Inside each mitred corner of a firewood rack's roof, something has to tie the two edge profiles together and give four M5 screws a firm seat for their nuts. The profiles' inner faces meet at a right angle and have screw holes 17.5 and 33.5 mm from that inside corner, at the middle of a space about 13 mm high between a panel groove above and a lip below. A gust pulls on the joint with 75 N, damp air reaches it all year, and 80,000 a year are needed.

A small steel angle does both jobs. It is bent from 2 mm DC01 strip, soft enough for a tight bend, with an inside radius of 2 mm.

The width follows from the space: 12 mm leaves about 0.5 mm above and below. A 5.8 mm hole then leaves 3.1 mm of metal on each side, or 12.4 mm² in all, and 75 N along a leg stresses it to only 6 MPa. Square to a leg, the same pull bends it over the 16.5 mm between the inner screw and the middle of the other leg's thickness. The screws clamp the leg flat to a stiff profile, so the inner screw and the corner share the moment, at best by halves: 75 × 16.5 / 2 = 619 N·mm. The screw's hole leaves 6.2 mm of the width, with a section modulus of 6.2 × 2² / 6 = 4.1 mm³, and that makes 150 MPa, more than the 140 MPa at which the softest DC01 yields. A full gust can therefore yield the surface beside the hole and leave the angle slightly bent. It still holds the profiles together: yielded right through, the section at the hole bears 140 × 6.2 × 2² / 4 = 868 N·mm, which takes a pull of 105 N. The strip's 2 mm are there for strength as well as for stiffness behind the nuts.

Both legs are 43 mm long, 9.5 mm past the outer hole, and alike, so the piece can't be fitted the wrong way round. The outside of the bend is rounded at 4 mm and stays clear of the profiles' corner.

A progressive die pierces, bends and parts it. Tumbling takes off the burrs, and zinc plating protects it without filling the holes.

The model, in CadQuery:

```python
"""Corner connector."""

import cadquery as cq

THIN = 2
WEB = 1.5
SCREW_HOLE = 5.8
CORNER_HOLES = (19, 35)  # from the roof's corner
CONNECTOR_LEG, CONNECTOR_W, CONNECTOR_R = 43, 12, 2
CONNECTOR_HOLES = [h - WEB for h in CORNER_HOLES]
width = CONNECTOR_W
t = THIN
end_r = CONNECTOR_R
hole = SCREW_HOLE
y_leg = CONNECTOR_LEG
y_holes = CONNECTOR_HOLES
z_leg = CONNECTOR_LEG
z_holes = CONNECTOR_HOLES

angle = (
    cq.Workplane("YZ")
    .polyline([(0, 0), (y_leg, 0), (y_leg, t), (t, t), (t, z_leg), (0, z_leg)])
    .close()
    .extrude(width / 2, both=True)
)
angle = angle.edges(cq.selectors.NearestToPointSelector((0, t, t))).fillet(t)
angle = angle.edges(cq.selectors.NearestToPointSelector((0, 0, 0))).fillet(2 * t)
angle = angle.edges("(|Z and >Y) or (|Y and >Z)").fillet(end_r)

y_cutters = cq.Workplane("XY").pushPoints([(0, y) for y in y_holes]).circle(hole / 2).extrude(t)
z_cutters = cq.Workplane("XZ").pushPoints([(0, z) for z in z_holes]).circle(hole / 2).extrude(-t)

result = angle.cut(y_cutters).cut(z_cutters)
```
